One half of a toy robot's upper arm, which links torso and forearm. Datum: centre of the torso's socket, x outward, y up, joint face z = 0; mm.
- Torso socket: 10.2 across, gripped by a 9.5 × 1.5 O-ring. Its mouth lets a 6.4 stem tilt 20° all round. The torso's flank crosses the axis at x 3.4.
- Forearm socket: centre (16, −7.1), axis 55° below x, 8.7 across, 8 × 1 O-ring. Its mouth passes a 5.2 stem tilted 25°; the forearm begins 2.6 before the centre. A 7.5 bore beyond the centre must stop the tilt at 25°.
- Opposite half: holes 1.7 across and 2.4 deep at (9.3, −1.1) and (16, −7.1).
- A child pulls the hand with 70 N along the forearm.
- The same piece serves left and right arms: 400,000 a year.

Both sockets need a ball on a stem. The joint face runs through both ball centres, so each half has only half-balls and half-stems, which leave the mould without slides. It is ABS, cemented to its partner along the seam; two 1.6 mm pegs align the halves.

The balls are 10 and 8.5 mm. The larger is hollowed to a 1.8 mm wall. At 70 N the pull passes 5.9 mm from the point where the 6.4 mm stem leaves its ball: 412 N mm / 25.7 mm³ = 16 MPa with the elbow straight. Tilted fully down, the lever is 10.7 mm and the stress 29 MPa, still under ABS's yield of some 40.

A cone on the elbow ball lies flat against the forearm's bore at 25°, so the stop has a line of contact and not a point.

Between the stems is a domed shell with 1.4 mm walls. Two flat faces cut it back from torso and forearm so that both can tilt. Behind those faces the wall is 2.2 mm, since the stems root there. A 0.6 mm fillet eases the elbow stem's root.

The model, in FreeCAD:

```python
"""Shoulder peg half."""

import math
import FreeCAD as App
import Part
from FreeCAD import Vector

DRAFT = 0.7
GAP = 0.1  # on the diameter, between the stop cone and the forearm's bore
PEG_D, PEG_L = 1.6, 2
SHOULDER_STEM_D, ELBOW_STEM_D, STEM_R, SHOULDER_R = 6.4, 5.2, 0.6, 0.5
SHOULDER_BALL_D = 10
BALL_WALL = 1.8
ELBOW_BALL_D = 8.5
ELBOW_TILT = 25
STOP_D = 7.5
STOP_L = 5.2
DOME_AT, DOME = (9.3, -1.1), [(7.1, 0), (7, 1.3), (6.8, 2.6), (6.4, 3.8), (5.7, 4.5), (5.2, 5.6), (4.4, 6.6), (2.8, 7.4), (0, 7.7)]  # radius and half length
WEDGE_AT, WEDGE_ANGLES = (8.2, -5.3), (26, 114)
ELBOW_AT, ELBOW_BEND = (16, -7.1), 55
ARM_WALL, STEM_WALL = 1.4, 2.2  # the thicker one carries the stems

O, X, Z = Vector(0, 0, 0), Vector(1, 0, 0), Vector(0, 0, 1)


def tan(degrees):
    return math.tan(math.radians(degrees))


def post(d, length, at, draft=DRAFT):
    """A round post or hole that is d across at its foot and grows upward by the draft."""
    return Part.makeCone(d / 2, d / 2 + length * tan(draft), length, Vector(*at, 0))


def turned(*runs, axis=Z, angle=360):
    """A body of revolution about z from (radius, z), or about x from (x, radius). A point is a corner, a list of points a smooth curve."""
    place = lambda p: Vector(0, *p) if axis == Z else Vector(*p, 0)
    runs = [[place(p) for p in (run if isinstance(run, list) else [run])] for run in runs]
    edges = []
    for a, b in zip(runs, runs[1:] + runs[:1]):
        if len(a) > 1:
            curve = Part.BSplineCurve()
            curve.interpolate(a)
            edges.append(curve.toShape())
        if a[-1] != b[0]:
            edges.append(Part.makeLine(a[-1], b[0]))
    return Part.Face(Part.Wire(edges)).revolve(O, axis, angle)


def peg(d, length, at):
    """A peg with a lead-in, pointing down."""
    r = d / 2
    return turned((0, 0), (r, 0), (r, 0.3 - length), (r - 0.3, -length), (0, -length)).translated(Vector(*at, 0))


def wedge(inset):
    """The shoulder's two flat faces, toward the elbow and toward the torso."""
    height, taper, r = 10, 2, 1.2
    one, other = (App.Rotation(Z, a).multVec(X) for a in WEDGE_ANGLES)
    inward = (one + other) * (1 / one.cross(other).z)  # moves both faces in by 1
    tip = Vector(*WEDGE_AT, 0) + inward * inset
    outline = Part.makePolygon([tip, tip + one * 20, tip + (one + other) * 20, tip + other * 20, tip])
    # leaning the whole block inward gives both faces their taper
    block = Part.Face(outline).extrude(inward * (height * tan(taper)) + Z * height)
    if not inset:
        # the sharp corner gives way to a sector of a cone
        centre = tip + inward * r
        u, v = Z.cross(other), one.cross(Z)
        corner = Part.makePolygon([centre, centre + u * 5, centre + (u + v) * 5, centre + v * 5, centre])
        sector = Part.makeCone(r, r - height * tan(taper), height, centre, Z, 180 - (WEDGE_ANGLES[1] - WEDGE_ANGLES[0]))
        sector = sector.rotated(centre, Z, WEDGE_ANGLES[1] + 90)
        block = block.cut(Part.Face(corner).extrude(Z * height)).fuse(sector).removeSplitter()
    return block


SHOULDER_PEGS = [DOME_AT, ELBOW_AT]
ELBOW = App.Placement(Vector(*ELBOW_AT, 0), App.Rotation(Z, -ELBOW_BEND)).toMatrix()


def stem(d, start, end):
    return turned((start, 0), (start, d / 2), (end, d / 2), (end, 0), axis=X, angle=180)


def stop_cone():
    """At the elbow's full tilt one flank lies along the forearm's bore."""
    root, tip = (App.Rotation(Z, -ELBOW_TILT).multVec(Vector(along, (STOP_D - GAP) / 2, 0)) for along in (0, STOP_L))
    return turned((root.x, 0), (root.x, root.y), (tip.x, tip.y), (tip.x, 0), axis=X, angle=180)


def half_ball(r):
    return Part.makeSphere(r, O, Z, 0, 90, 360)


def edges_of(shape, kind):
    """The edges on one kind of curve; the dome's top is an edge without a curve."""
    return [e for e in shape.Edges if not e.Degenerated and isinstance(e.Curve, kind)]


def shoulder_half():
    room = turned((0, 0), [(DOME[0][0] - ARM_WALL, 0), (DOME[3][0] - ARM_WALL, DOME[3][1] - 0.6), (DOME[6][0] - 1, DOME[6][1] - 1.1), (0, DOME[-1][1] - ARM_WALL)])
    room = room.translated(Vector(*DOME_AT, 0)).common(wedge(STEM_WALL))
    room = room.cut(post(PEG_D + 2, 8, DOME_AT))

    shoulder = turned((0, 0), DOME).rotated(O, Z, 160).translated(Vector(*DOME_AT, 0))
    shoulder = shoulder.common(wedge(0)).removeSplitter()
    # the rims between the dome and the wedge, without the dome's seam that runs to its top
    rims = [e for e in edges_of(shoulder, Part.BSplineCurve) if max(v.Z for v in e.Vertexes) < DOME[-1][1] - 0.1]
    shoulder = shoulder.makeFillet(SHOULDER_R, rims)
    shoulder = shoulder.fuse([stem(SHOULDER_STEM_D, 0, DOME_AT[0]), stem(ELBOW_STEM_D, -7, 0).transformed(ELBOW)]).removeSplitter()
    # where the elbow's stem leaves the flat face
    root = max(edges_of(shoulder, Part.Ellipse), key=lambda e: e.CenterOfMass.x)
    shoulder = shoulder.makeFillet(STEM_R, [root])
    shoulder = shoulder.fuse([
        half_ball(SHOULDER_BALL_D / 2).rotated(O, Z, 150),
        half_ball(ELBOW_BALL_D / 2).rotated(O, Z, 90).transformed(ELBOW),
        stop_cone().transformed(ELBOW),
    ]).removeSplitter()
    return shoulder.cut([room, half_ball(SHOULDER_BALL_D / 2 - BALL_WALL)]).removeSplitter()


blank = shoulder_half()
spots = SHOULDER_PEGS

result = blank.fuse([peg(PEG_D, PEG_L, at) for at in spots]).removeSplitter()
Part.show(result)
```
